At the bottom of a lifter head, one part ties a 30 mm square steel stem to the suction cup below it and carries the vacuum units behind. From the stem's axis, the cup is held by four M8 screws on a 70 mm circle, at 45° to the stem's faces, and its Ø25 mm suction port lies 62 mm back; a 0.44 kg filter with an 84 × 54 mm base sits over that port and seals round it with a 30 × 2 mm O-ring, and a 1.2 kg ejector with a 210 × 58 mm base is centred 160 mm back, each held by four M5 screws on a 72 × 42 mm pattern. A 50 kg sack hangs from the cup, the underside seals on a foam gasket, and 60 are wanted a year.

One flat plate puts cup, filter and ejector at the right distances and needs no brackets. It is laser-cut from 6 mm S235, which welds to the stem. The M5 holes are tapped afterwards; 6 mm gives them more than a diameter of thread, so no nuts are needed over the cup.

The outline follows what it carries. A Ø98 disc surrounds the cup's screws, a 98 mm wide tongue runs back under the filter, and the end widens to 210 × 58 mm under the ejector. Corners behind the port have 6 mm radii.

Ejector, filter and the plate's own weight bend the tongue with about 2.8 N m at the rear M8 holes, where 80 mm of width is left: 6 MPa. The Ø25 port passes straight through, and the plate round it stays plain, so the O-ring above and the gasket below both have a flat face.

The part in FreeCAD (millimetres):

```python
"""Stem foot. It reaches back under the filter, and widens under the ejector."""

import math
import FreeCAD as App
import Part
from FreeCAD import Vector

M5_D = 5
M8_CLEAR = 9
CUP_CIRCLE = 70
SUCTION_Y = 62
SUCTION_D = 25
STEM_FOOT_W = 98
STEM_FOOT_T = 6
EJECTOR = (210, 58, 50)
EJECTOR_SCREWS = (72, 42)
EJECTOR_Y = 160  # so far back it balances the head's handlebar, in front of the stem, and the cup hangs level


def cup_holes(d):
    """Four M8 on a 70 circle and the suction port, as cylinders to cut."""
    holes = []
    for angle in (45, 135, 225, 315):
        a = math.radians(angle)
        pos = Vector(CUP_CIRCLE / 2 * math.cos(a), CUP_CIRCLE / 2 * math.sin(a), 0)
        holes.append(Part.makeCylinder(d / 2, STEM_FOOT_T, pos))
    holes.append(Part.makeCylinder(SUCTION_D / 2, STEM_FOOT_T, Vector(0, SUCTION_Y, 0)))
    return holes


r = STEM_FOOT_W / 2
x = EJECTOR[0] / 2
front = EJECTOR_Y - EJECTOR[1] / 2
back = EJECTOR_Y + EJECTOR[1] / 2

arc = Part.Arc(Vector(-r, 0, 0), Vector(0, -r, 0), Vector(r, 0, 0)).toShape()
sides = Part.makePolygon([
    Vector(r, 0, 0),
    Vector(r, front, 0),
    Vector(x, front, 0),
    Vector(x, back, 0),
    Vector(-x, back, 0),
    Vector(-x, front, 0),
    Vector(-r, front, 0),
    Vector(-r, 0, 0),
])
outline = Part.Wire([arc] + sides.Edges)
foot = Part.Face(outline).extrude(Vector(0, 0, STEM_FOOT_T))

# upright edges behind the suction port
corners = [
    e for e in foot.Edges
    if abs(e.CenterOfMass.z - STEM_FOOT_T / 2) < 1e-6 and e.CenterOfMass.y > SUCTION_Y
]
foot = foot.makeFillet(6, corners)

holes = cup_holes(M8_CLEAR)
for y in (SUCTION_Y, EJECTOR_Y):
    for sx in (-1, 1):
        for sy in (-1, 1):
            pos = Vector(sx * EJECTOR_SCREWS[0] / 2, y + sy * EJECTOR_SCREWS[1] / 2, 0)
            holes.append(Part.makeCylinder(M5_D / 2, STEM_FOOT_T, pos))
foot = foot.cut(holes)

result = foot
Part.show(result)
```
